- Bracket at each end of a battery cart for building sites. It carries the bumper and holds the end of the cart's sheet skin.
- Datum: top face of the frame's 20 mm cross member, at mid-length; y runs outward from its centreline.
- Frame: M5 screws into the member's slot at x ±115, y 0. Posts and their brackets stand on the member between x ±90.
- Bumper: hangs under the stay, its top face 63 below the datum; M5 screws at x ±120, y 67.
- Skin: its inner face is at y 42.6 at 30 below the datum, leaning in 5° toward the top. Two M4 screws come from outside at x ±45 on that height.
- Load: the cart pushes an obstacle with 230 N, level, 77 below the datum, anywhere within x ±276.
- Outdoors, wet, cement dust. 120 a year.

The frame is above and inboard, the bumper below and outboard, and the skin lies between them. One sheet folded to a Z reaches all three: a top flange on the cross member, a web leaning 5° behind the skin, and a bottom flange over the bumper.

The top flange is cut away for 192 mm in the middle to pass the posts' brackets. That leaves two ears, the weakest place. A central push gives 230 x 79 = 18.2 N m there, but a push at the bumper's end is worse. If the ears ended at x ±134, like the bottom flange, each would be 38 mm wide, and one would take 1.7 times the central moment. At 4 mm thick that's some 300 MPa, nearly twice 5052's yield of 160, and the skin's share is untested. So the ears, and the web down to 35 below the datum, reach out to x ±180. Lower down the web keeps to ±134, clear of the brackets of the cart's side skins. An ear of 84 mm takes 1.5 times the central moment: 27,300 / (84 x 4² / 6) = 122 MPa. 3 mm would see about 215, so it's 4 mm, laser cut and folded. A second M5 screw and slot nut in each ear, at x ±160, halves the pull on the member's slot.

The web takes clinch nuts for the skin's screws, as no hand reaches behind it. The sheet is left bare, so wet cement must be washed off.

The part in OpenSCAD (millimetres):

```openscad
/*
Stay. Carries the bumper and the end of the skin (BAND) from the cross member.

Drawn in the cart's axes: the brief's datum lies at y 280, z 175.
*/

$fn = 96;
eps = 0.01;

SHEET = 2;
CLEAR_5 = 5.5;  // ISO 273 clearance hole
CLINCH_HOLE_4 = 5.4;
SKIRT_Z = 118;
DRAFT = 5;
LEAN = tan(DRAFT);
SLANT = cos(DRAFT);
BAR = 20;
CROSS_Y = 280;
CROSS_Z = 165;
FLOOR_Z = CROSS_Z + BAR / 2;
BAND_SKIRT_Y = 327;
BAND_SCREWS = [-45, 45];
BAND_SCREW_Z = 145;
STAY_X = 134;
STAY_TONGUE = 96;
STAY_T = 4;
EAR_X = 180;
EAR_LOW = FLOOR_Z - 35;  // the ears, and the web down to this height, reach further out than the bottom flange
BUMPER_Y = [332, 365];
BUMPER_Z = 112;
STAY_SCREWS = [for (x = [-160, -115, 115, 160]) [x, CROSS_Y]];  // two in each ear
BUMPER_LINE = 347;  // of its screws
BUMPER_SCREWS = [for (x = [-120, 120]) [x, BUMPER_LINE]];

STAY_SKIRT_Y = BAND_SKIRT_Y - SHEET / SLANT;
STAY_END = BUMPER_Y[1] - 8;
BEND = 5;  // inside radius
FLANGE_R = 6;

top = FLOOR_Z + STAY_T / 2;
low = BUMPER_Z + STAY_T / 2;
skirt = STAY_SKIRT_Y - STAY_T / 2 / SLANT;

function arc(c, r, from, to, steps = 24) =
    [for (i = [0:steps]) let (a = from + (to - from) * i / steps) c + r * [cos(a), sin(a)]];

// Rectangle between two corners, rounded by r
module oblong(from, to, r) {
    translate(from + [r, r])
        offset(r = r)
            square(to - from - 2 * [r, r]);
}

// Section of the bent sheet in y, z
module section() {
    mid_r = BEND + STAY_T / 2;
    reach = mid_r * tan((90 - DRAFT) / 2);
    upper = [skirt - (top - SKIRT_Z) * LEAN - reach, top - mid_r];
    lower = [skirt - (low - SKIRT_Z) * LEAN + reach, low + mid_r];
    polygon(concat(
        [[CROSS_Y - BAR / 2, top + STAY_T / 2]],
        arc(upper, BEND + STAY_T, 90, DRAFT),
        arc(lower, BEND, 180 + DRAFT, 270),
        [[STAY_END, low + STAY_T / 2], [STAY_END, low - STAY_T / 2]],
        arc(lower, BEND + STAY_T, 270, 180 + DRAFT),
        arc(upper, BEND, DRAFT, 90),
        [[CROSS_Y - BAR / 2, top - STAY_T / 2]]
    ));
}

// Clears the space below an ear and rounds the flange's corner
module ear_cut() {
    translate([0, BUMPER_Y[1], 0])
        rotate([90, 0, 0])
            linear_extrude(BUMPER_Y[1] - CROSS_Y)
                oblong([STAY_X, 0], [2 * EAR_X, EAR_LOW], 5);
    translate([STAY_X - FLANGE_R, STAY_END - FLANGE_R, BUMPER_Z - 1])
        linear_extrude(STAY_T + 2)
            difference() {
                square(FLANGE_R + 1);
                circle(FLANGE_R);
            }
}

module holes(d, points, z) {
    for (p = points)
        translate([p[0], p[1], z - eps])
            cylinder(d = d, h = STAY_T + 2 * eps);
}

difference() {
    rotate([90, 0, 90])
        linear_extrude(2 * EAR_X, center = true)
            section();

    ear_cut();
    mirror([1, 0, 0]) ear_cut();

    translate([0, 0, FLOOR_Z - eps])
        linear_extrude(STAY_T + 2 * eps)
            oblong([-STAY_TONGUE, CROSS_Y - BAR], [STAY_TONGUE, CROSS_Y + 16], 4);

    holes(CLEAR_5, STAY_SCREWS, FLOOR_Z);
    holes(CLEAR_5, BUMPER_SCREWS, BUMPER_Z);

    // square to the leaning web
    for (x = BAND_SCREWS)
        translate([x, BAND_SKIRT_Y - (BAND_SCREW_Z - SKIRT_Z) * LEAN, BAND_SCREW_Z])
            rotate([DRAFT - 90, 0, 0])
                translate([0, 0, -SHEET - STAY_T - 1])
                    cylinder(d = CLINCH_HOLE_4, h = SHEET + STAY_T + 1);
}
```
